A toothed rubber-like track runs on six wheels per robot, and needs an edge guide on the inner face of each. That makes 30 guides a year.

Datum: the wheel's axis, with one tooth gap at 0 degrees. The wheel is 137.2 mm across its 22 teeth and 125.2 across the gap roots. Gaps are 7.4 mm wide at the root and 11.8 at the top. Its face has a spigot, 117.7 mm in diameter and 3 mm high. Six M3 threads lie on a 128 mm circle, in the teeth, at 24.5, 90, 155.5, 204.5, 270 and 335.5 degrees.

The track's web is 3 mm thick and lies on the tooth tips. The guide must not stand above the web. Nothing may project from the guide's outer face, as an arm passes 2 mm away. Mud packed into the gaps must be able to escape sideways. Sliding against a kerb can press 540 N on one guide.

A flat ring does the whole job, so it is laser cut from 3 mm 6061-T6, as thick as the spigot is high. The 118 mm bore centres it there, and the screws need not locate it.

The outside is 142 mm, 2.4 mm above the tooth tips. That guides most of the web's edge and stays 0.6 mm below its outer face.

Twenty-two ports of 6 mm lie on a 131 mm circle, one over each gap. They span radii of 62.5 to 68.5 mm, almost the gap's full depth, so the track's teeth can push mud out through them.

The screws are countersunk, which keeps the face flush. If the kerb load falls beside one screw, the ring pries about its bore: 540 x (70 - 59) / (64 - 59) = 1.2 kN. A countersunk M3 screw of class 8.8 breaks at about 3.2 kN.

The ring has a screw in each of the 22 teeth, because six are too few. Those stand up to 73 mm apart, and 540 N midway bends the ring at a screw with 540 x 73 / 8 = 4900 N mm. Even without the countersink, the section there is 12 - 3.4 = 8.6 mm wide, with a modulus of 8.6 x 3 x 3 / 6 = 12.9 mm³. That gives 380 MPa, and 6061-T6 yields at 276. The 22 screws are 18.3 mm apart, and cut the bending to 540 x 18.3 / 8 = 1235 N mm. It is worst midway, over a port, where the ring is 12 - 6 = 6 mm wide and its modulus 6 x 3 x 3 / 6 = 9 mm³. That gives 137 MPa. The web presses on the 2.5 mm strip outside the port, which also bends by itself: 540 x 6 / 8 = 405 N mm, on a modulus of 2.5 x 3 x 3 / 6 = 3.75 mm³, adds 108 MPa. The sum is 245 MPa, below the yield even with the whole load at one point.

The wheel has threads for only six of the screws. Its designer is asked for sixteen more M3 threads in this face, as deep as those and on the same circle, one in the middle of each other tooth.

The part in CadQuery (millimetres):

```python
"""Ported ring."""

import math
import cadquery as cq

CLEAR = {3: 3.4, 4: 4.5, 5: 5.5, 6: 6.6, 8: 9}  # clearance holes


def polar(radius, angle, centre=(0, 0)):
    return centre[0] + radius * math.cos(math.radians(angle)), centre[1] + radius * math.sin(math.radians(angle))


def bolt_circle(diameter, count, start=0):
    return [polar(diameter / 2, start + 360 * k / count) for k in range(count)]


WHEEL_TEETH = 22
RING_D = 142
RING_BORE = 118
RING_T = 3
RING_SCREWS = [polar(64, (tooth + 0.5) * 360 / WHEEL_TEETH) for tooth in range(WHEEL_TEETH)]  # one in each tooth, or the ring bends between them
RING_SINK_D = 6.72
MUD_PORT_D = 6
MUD_PORTS = bolt_circle(131, WHEEL_TEETH)

ring = (
    cq.Workplane("XY")
    .circle(RING_D / 2)
    .circle(RING_BORE / 2)
    .pushPoints(MUD_PORTS)
    .circle(MUD_PORT_D / 2)
    .extrude(RING_T)
    .faces(">Z")
    .workplane(origin=(0, 0, RING_T))
    .pushPoints(RING_SCREWS)
    .cskHole(CLEAR[3], RING_SINK_D, 90)
)

result = ring
```
